A servo motor's rotor needs something at each end of its core to take balancing putty and to keep the magnets from creeping lengthwise. That makes 40,000 a year.

From the shaft axis: the seat is 17.06 mm across, with a keyway 3 mm wide whose floor lies 7.3 from the axis. The core is 29 mm across. At radius 12.25, in line with the keyway and every 90° from it, the core's end shows bumps 1.2 mm across and 0.25 high. The magnets lie on the core from radius 14.55 to 17.5, and their flux mustn't be bridged. The finished rotor passes through a 36.4 mm bore during assembly.

Speed is up to 4500 rpm, temperature about 100 °C. The shaft's seat leaves 1.5 mm of length ahead of the core and 2 mm behind it.

A steel ring across the magnets' ends would short part of their flux, so this one is brass: stamped from 1.5 mm C260 and tumbled.

At 32 mm across it covers the magnets from radius 14.55 to 16, enough to stop and bond them, and stays well inside the 36.4 mm bore. The 17 mm bore is a press fit on the 17.06 mm seat. A tongue 2.9 mm wide and 1 mm high fits the keyway, so the ring can't turn on the shaft, and it clears the keyway's floor by 0.2 mm.

Twelve 3 mm holes on a 24.5 mm circle take the putty, each holding about 10 mm³. Set every 30°, they let a correction be placed close to any angle. Putty in a hole is also held against being thrown outward. The circle starts in line with the tongue, so four of the holes fall over the core's bumps and the ring lies flat.

CAD program (build123d, mm):

```python
"""Balance ring."""

from build123d import *

CORE_SEAT_D = 17
TONGUE_W = 2.9
TONGUE_H = 1
TONGUE_R = 0.5
BALANCE_D, BALANCE_T, BALANCE_HOLES, BALANCE_HOLE, BALANCE_PCD = 32, 1.5, 12, 3, 24.5
BOTTOM = (Align.CENTER, Align.CENTER, Align.MIN)


def keyed_bore():
    with BuildSketch() as bore:
        Circle(CORE_SEAT_D / 2)
        with Locations((CORE_SEAT_D / 2, 0)):
            RectangleRounded(2 * TONGUE_H, TONGUE_W, TONGUE_R, mode=Mode.SUBTRACT)
    return bore.sketch


with BuildPart() as ring:
    Cylinder(BALANCE_D / 2, BALANCE_T, align=BOTTOM)
    extrude(keyed_bore(), amount=BALANCE_T, mode=Mode.SUBTRACT)
    with PolarLocations(BALANCE_PCD / 2, BALANCE_HOLES):  # balancing putty goes in these
        Hole(BALANCE_HOLE / 2)

result = ring.part
```
